A 0.125 mm thick membrane, 47 mm across, needs a fine support that keeps it from bursting into the coarser drain plate below. The support lies loose in a 45.3 mm recess on that plate, whose 3.1 mm holes sit on radii of 2.5, 6.5, 10.5, 14.5 and 18.5 mm from the common axis, with 3, 10, 16, 22 and 29 holes evenly spaced on them in that order, at any angle. An O-ring pinches the membrane onto the support on a 42.5 mm circle. Load is 6.8 bar, with 18 bar at proof. At least 11 cm² must drain, the wet membrane must lift off cleanly, and the part is steamed at 121 °C. The maker has no dies and needs 1,000 pieces a year.

Laser cutting needs no die and favours slots wider than the sheet is thick, so this is a 45 mm disc of 0.38 mm 304 with 117 slots, each 0.5 mm wide. A PTFE coat keeps the wet membrane from sticking.

The slots lie on 14 concentric circles, 1.333 mm apart. Each circle crosses a ring of holes in the drain plate, and each slot is longer than the gap between holes, so none is blind however the disc is turned. The field is 40.2 mm across, 12.7 cm². Outside it a plain rim, 2.4 mm wide, gives the O-ring an unbroken seat.

The strips between slots are 0.83 mm wide and bridge the 3.1 mm holes. At 18 bar they see 0.75 × 1.8 × 1.333/0.833 × (3.1/0.38)² = 144 MPa, against a yield of 205 MPa.

The part in CadQuery (millimetres):

```python
"""Support screen."""

from math import ceil, cos, degrees, pi, radians, sin
import cadquery as cq

DISC_D = 45  # screen and underdrain; the membrane overhangs them, so that forceps get under its rim
DRAIN_PITCH = 4
DRAIN_INNER_R = 2.5
DRAIN_RINGS = 5
SCREEN_T, SLOT_W, SLOT_PITCH, SLOT_WEB = 0.38, 0.5, 9, 0.8
DRAIN_RADII = [DRAIN_INNER_R + i * DRAIN_PITCH for i in range(DRAIN_RINGS)]
SLOT_RADII = [r + side * DRAIN_PITCH / 3 for r in DRAIN_RADII for side in (-1, 0, 1)][1:]


def slots_round(r):
    """How many slots go on a circle of the screen, and the angle between the centres of a slot's ends."""
    count = max(3, ceil(2 * pi * r / SLOT_PITCH))
    return count, 360 / count - degrees((SLOT_WEB + SLOT_W) / r)


def arc_slot(r, sweep):
    """Outline of a round-ended slot along a circle of radius r, centred on +x."""
    c, s = cos(radians(sweep / 2)), sin(radians(sweep / 2))
    inner, outer = r - SLOT_W / 2, r + SLOT_W / 2
    tip_x, tip_y = r * c - SLOT_W / 2 * s, r * s + SLOT_W / 2 * c
    return (
        cq.Workplane("XY")
        .moveTo(outer * c, -outer * s)
        .threePointArc((outer, 0), (outer * c, outer * s))
        .threePointArc((tip_x, tip_y), (inner * c, inner * s))
        .threePointArc((inner, 0), (inner * c, -inner * s))
        .threePointArc((tip_x, -tip_y), (outer * c, -outer * s))
        .close()
        .val()
    )


screen = cq.Workplane("XY").circle(DISC_D / 2)
for r in SLOT_RADII:
    count, sweep = slots_round(r)
    slot = arc_slot(r, sweep)
    screen = screen.polarArray(0, 0, 360, count).eachpoint(lambda loc: slot.moved(loc), True)

result = screen.extrude(SCREEN_T)
```
